- Push cap for a finger, one of three in a row, 12.5 mm apart, on the front of a rack power strip.
- It passes through a 10.6 mm hole in a 2 mm plate and must not come out forward.
- It rides on a tactile switch: round stem 3.5 mm, its end 0.2 mm behind the plate's rear face. The switch's body starts 9.7 mm behind that face.
- Travel 0.25 mm at 1.6 N; the switch provides both stop and return.
- It goes onto the stem from the front, before the plate and the board that carries the switch are brought together.
- 30,000 a year.

The cap is a small moulding in ABS V0, 10 mm across, so it has 0.3 mm of play all round in its hole. Its domed top stands 1.4 mm proud of the plate, and still 1.15 mm when fully pressed.

An 11.8 mm brim behind the plate keeps it in: it overlaps the hole by 0.6 mm a side and leaves 0.7 mm to the next button's brim. At rest the brim is 0.3 mm behind the plate, so the plate doesn't preload the switch.

A central socket, 3.8 mm wide and 3.5 mm deep, fits over the stem. Four small ribs in it are each crushed by 0.1 mm, which takes up the tolerance of stem and moulding without glue. Two crossed ribs above the socket rest on the stem's end and pass the push straight down.

The skirt is hollow, with a wall of about 1 mm. The core above the stem keeps the socket's 3.8 mm right up to the top, which leaves a wall of 1 mm round it, thinner than the top of about 1.4 mm. A core 1.9 mm wide, with a shoulder for the stem, would leave a ring 1.95 mm thick there, and the dome would be likely to sink. The crossed ribs that do the shoulder's work are only 0.6 mm thick. The four small ribs run on up to the top as well: they stand 0.25 mm into the socket, and if they stopped at the stem's end, the mould's core would catch behind their upper ends.

The part in CadQuery (millimetres):

```python
"""Button."""

import math

import cadquery as cq

SHEET = 1.2
FIT = 0.3
BUTTON_D = 10
BUTTON_TOP = 3.4
BUTTON_DOME = 1.1
BRIM_D, BRIM_T, STEM_BOSS_D, BUTTON_WALL = 11.8, 1, 5.8, 1  # the brim behind the plate keeps the button in
SOCKET_D, SOCKET_L, RIB_D, RIB_CRUSH = 3.8, 3.5, 0.8, 0.1  # four ribs grip the switch's stem
CROSS_T = 0.6  # two crossed ribs rest on the stem's end
STAND_H = 12
NETWORK_Z = -(SHEET + STAND_H)  # the parts side of the board that carries the switch
SWITCH_H = 13
SWITCH_STEM = 3.5

r, stem_top, roof, under = BUTTON_D / 2, NETWORK_Z + SWITCH_H, BUTTON_TOP - BUTTON_DOME - BUTTON_WALL / 2, -FIT - BRIM_T
socket, boss, mouth = SOCKET_D / 2, STEM_BOSS_D / 2, stem_top - SOCKET_L

# the dome is a spherical cap, level at the button's axis
rim = r - 0.05
dome_r = (rim**2 + BUTTON_DOME**2) / (2 * BUTTON_DOME)
half = math.atan2(BUTTON_DOME, rim)
dome_mid = (dome_r * math.sin(half), BUTTON_TOP - dome_r * (1 - math.cos(half)))

button = (
    cq.Workplane("XZ")
    .polyline([
        (0, BUTTON_TOP), (0, roof), (socket, roof), (socket + 0.05, mouth),
        (boss - 0.1, mouth), (boss, roof), (r - BUTTON_WALL - 0.1, roof), (r - BUTTON_WALL, under),
        (BRIM_D / 2, under), (BRIM_D / 2, -FIT), (r, -FIT), (rim, BUTTON_TOP - BUTTON_DOME),
    ])
    .threePointArc(dome_mid, (0, BUTTON_TOP))
    .close()
    .revolve(360, (0, 0, 0), (0, 1, 0))
)
ribs = (
    cq.Workplane("XY", origin=(0, 0, roof))  # from the top, so that the mould's core can't catch behind them
    .polarArray((SWITCH_STEM + RIB_D) / 2 - RIB_CRUSH, 0, 360, 4)
    .circle(RIB_D / 2)
    .extrude(mouth + 1 - roof)
)
# its ends are buried in the boss's wall
cross = cq.Workplane("XY", origin=(0, 0, stem_top)).rect(SOCKET_D + BUTTON_WALL, CROSS_T).extrude(roof - stem_top)

result = button.union(ribs)
for turn in (45, 135):  # between the four small ribs
    result = result.union(cross.rotate((0, 0, 0), (0, 0, 1), turn))
```
